Thirteen joints in a circuit breaker's linkage share one pin, which makes 13,000 a year. Every joint is a fork of two 5 mm cheeks, 26 mm apart, with 10 mm reamed holes; the cheeks are plate as rolled, and between them sits a pair of links, a spring hook, a rod's eye 25 mm wide or a roller 25.6 mm long. The rods load their pins with 2,200 N, but the worst place is the damper's roller, which stops up to 31 J in 7 mm at each of 10,000 openings; the rods' pins must also come out when a pole is removed, and are reached through a 56 mm hole in the floor.

I sized the pin for the damper and use it everywhere. 31 J over 7 mm averages 4,400 N. With the cheeks' centres 31 mm apart and the load spread along the roller, the bending moment is 2,200 N × (15.5 − 6.4 mm) = 20 N m, or about 210 MPa in a 9.95 mm pin. The peak has yet to be tested.

C45 is turned, hardened and ground, because the joints rock on it under load; zinc plating follows. The diameter leaves 0.05 mm of play in a 10 mm hole.

A head of 14 × 2 mm stops the pin at one cheek. At the other end an 8 mm groove takes an E-clip, which slides on and off from the side, so a rod's pin can be freed through the floor. The grip between head and groove is 36.7 mm: the fork's 36 mm and 0.7 mm for the tolerance of rolled plate.

The model, in build123d:

```python
"""Fork pin."""

from build123d import *

FORK = 26
LEVER_T = 5
PIN_D = 10
CHEEK = FORK / 2 + LEVER_T
STOCK_PLAY = 0.7
RUN = 0.05


def shape(*corners):
    """A closed outline through corners (x, y) or (x, y, radius)."""
    points = [tuple(c)[:2] for c in corners]
    area = sum(a[0] * b[1] - b[0] * a[1] for a, b in zip(points, points[1:] + points[:1]))
    with BuildSketch(mode=Mode.PRIVATE) as outline:
        Polygon(*(points if area > 0 else points[::-1]), align=None)
        for x, y, radius in [c for c in map(tuple, corners) if len(c) == 3 and c[2]]:
            fillet(outline.vertices().sort_by_distance((x, y, 0))[0], radius)
    return outline.sketch


def lathe(*corners, mode=Mode.ADD):
    """Revolves the half section (r, z) about z."""
    revolve(Plane.XZ * shape(*corners), Axis.Z, mode=mode)


def stepped(*steps, start=0, bore=0, edge=0.3, lead_in=0):
    """Turns steps of (diameter, length) up z, with a chamfer at both ends, and one of lead_in at both mouths of the bore."""
    corners, z = [], start
    for d, length in steps:
        corners += [(d / 2, z), (d / 2, z + length)]
        z += length
    first, last, r = corners[0][0], corners[-1][0], bore / 2
    inside = [(r + lead_in, z), (r, z - lead_in), (r, start + lead_in), (r + lead_in, start)] if lead_in else [(r, z), (r, start)]
    lathe((first - edge, start), (first, start + edge), *corners[1:-1], (last, z - edge), (last - edge, z), *inside)


CLIPS = {6: (5, 11, 0.7), 8: (6, 12, 0.7), 10: (8, 16, 1), 12: (9, 18.5, 1.1)}  # DIN 6799 by shaft: groove, outside, thickness


def clip_seat(shaft):
    """The step that takes an E-clip."""
    return CLIPS[shaft][0], CLIPS[shaft][2] + 0.05


def pin(d, grip, *tail, play=RUN):
    """A headed pin with a groove for an E-clip; the grip runs up from z = 0. tail: further steps beyond the clip."""
    with BuildPart() as headed:
        stepped((d + 4, 2), (d - play, grip), clip_seat(d), (d - play, 1.5), *tail, start=-2)
    return headed.part


FORK_GRIP = 2 * CHEEK + STOCK_PLAY

result = pin(PIN_D, FORK_GRIP)
```
